Design a folding propeller blade for a training drone. Two of them turn anticlockwise, seen from above, and lift 118 N together at 4,000 rpm; most flying is hover at about 20 to 28 N a blade. Each swings on an upright 10 mm post, 38 mm from the rotor's axis, in a slot 9.15 mm high between flat washers. An 8 mm pillar stands 16 mm inboard of the post's centre, and the blade must swing at least 90° either way past it. The motor's bell, 88.6 mm across, lies below, with its top 9 mm under the middle of the blade's root. The next rotor's axis is 820 mm away, so no tip may pass 400 mm from its own axis. Learners break blades, and they are replaced in pairs. The yearly need is 3,600, for use in rain from -10 to 40 °C.

A twisted blade that is often replaced calls for moulding. PA6-GF30 is stiff and takes knocks.

The blade reaches 343 mm from its pivot, so the tip runs at 381 mm. The chord peaks at 51 mm near the root, or 48 mm seen from above, where the pitch is 21°. It narrows towards the tip, where the pitch is 8.5°, because the air meets the outer blade faster and flatter.

The root is a 22 mm eye, 9 mm thick, with a 10.2 mm bore. Its 11 mm radius clears the pillar by 1 mm at any angle. The trailing edge hangs 2 mm below the bell's top, but it meets the bell's rim only at 99° of swing, past the 90° needed. The blade weighs about 51 g with its centre 162 mm from the rotor's axis, so at 4,000 rpm it pulls 0.051 × 0.162 × 419² = 1.45 kN. Across the eye's net section, 106 mm², that is 14 MPa.

Lift bends the neck as well. Against that pull, 59 N tilts the blade up by about 59 / 1,450 = 0.04, and a root held flat then feels about 0.04 × √(6,000 MPa × 400 mm⁴ × 1,450 N) = 2.4 N m. On the fluted neck's section modulus, about 105 mm³, that is 23 MPa, and with the pull about 35 MPa. Wet PA6-GF30 breaks at about 100 MPa at room temperature and somewhat less at 40 °C, so the neck holds.

The neck is over 8 mm thick and would sink as it cools. Two narrow flutes from below core it, and their length runs along the pull.

CAD program (CadQuery, mm):

```python
"""Blade CCW."""

import math
import cadquery as cq

DRAFT = 1.0                                    # mouldings
PROPELLER_D = 762
BLADE_PIVOT, BLADE_POST_D, BLADE_PLAY = 38, 10, 0.2
ROOT_D = 22
ROOT_T = 9
BLADE_SPAN = PROPELLER_D / 2 - BLADE_PIVOT
BLADE_EDGE = 0.8
NECK_FLUTES, NECK_FLUTE = (4.2, -2.8), (7.5, 38, 1.8, 0.5)   # they core the thick neck from below: their y; start, end, width and roof
BLADE_CHORD = [0, 0.04, 0.14, 0.3, 0.5, 0.7, 0.87, 1]   # where a section's points lie along its chord
BLADE_ROWS = [(5.5, 9.3, -9.3, 0, 8.6), (16, 10.8, -11.5, 1, 8.4), (28, 12.2, -17.5, 8, 7.4), (45, 14, -27, 18, 6),
              (70, 15, -33, 21, 4.9), (105, 15, -31, 18, 4.4), (150, 14, -27, 14.5, 4), (205, 13, -22, 12, 3.4),
              (260, 11.5, -17, 10, 2.8), (305, 9.5, -13.5, 9, 2.2), (328, 5.5, -11.5, 8.5, 1.8),
              (BLADE_SPAN, -2, -10, 8.5, 1.4)]


def lean(height, angle):
    return height * math.tan(math.radians(angle))


def turned(profile):
    """A solid of revolution: (radius, z) points about Z."""
    return cq.Workplane("XZ").polyline(profile).close().revolve(360, (0, 0, 0), (0, 1, 0))


def blade_line(row, side):
    """Points of a blade section from leading to trailing edge: side 1 its back, -1 its face, 0 its mean line."""
    x, lead, trail, pitch, thickness = row
    camber = 0.04 * min(pitch / 7, 1) * (lead - trail)
    points = []
    for u in BLADE_CHORD:
        y = lead + (trail - lead) * u
        full = math.sin(math.pi * u ** 0.65) ** 0.85 if 0 < u < 1 else 0
        points.append((x, y, lean(y - (lead + trail) / 2, pitch) + camber * (4 * u * (1 - u) - 0.8) + side * (BLADE_EDGE + (thickness - BLADE_EDGE) * full) / 2))
    return points


def blade_curve(points):
    return cq.Edge.makeSpline([cq.Vector(*p) for p in points], parameters=BLADE_CHORD)


def make_blade_ccw():
    """Blades go on a rotor in pairs whose moments about its axis match within 4 g mm."""
    sections = []
    for row in BLADE_ROWS:
        back, face = blade_line(row, 1), blade_line(row, -1)
        sections.append(cq.Wire.assembleEdges([
            blade_curve(back),
            cq.Edge.makeLine(cq.Vector(*back[-1]), cq.Vector(*face[-1])),
            blade_curve(face),
            cq.Edge.makeLine(cq.Vector(*face[0]), cq.Vector(*back[0])),
        ]))

    start, end, width, roof = NECK_FLUTE
    by = 2 * lean(ROOT_T + roof, DRAFT)
    flute = (
        cq.Workplane("XY", origin=(0, 0, -ROOT_T))
        .slot2D(end - start + by, width + by)
        .workplane(offset=ROOT_T + roof)
        .slot2D(end - start, width)
        .loft(ruled=True)
    )

    root = turned([(0, -ROOT_T / 2), (ROOT_D / 2 - 0.15, -ROOT_T / 2), (ROOT_D / 2, 0),
                   (ROOT_D / 2 - 0.15, ROOT_T / 2), (0, ROOT_T / 2)]).rotate((0, 0, 0), (0, 0, 1), 180)
    post = cq.Workplane("XY").circle((BLADE_POST_D + BLADE_PLAY) / 2).extrude(ROOT_T, both=True)

    blade = cq.Workplane(obj=cq.Solid.makeLoft(sections)).union(root).cut(post)
    for y in NECK_FLUTES:
        blade = blade.cut(flute.translate(((start + end) / 2, y, 0)))
    return blade


result = make_blade_ccw()
```
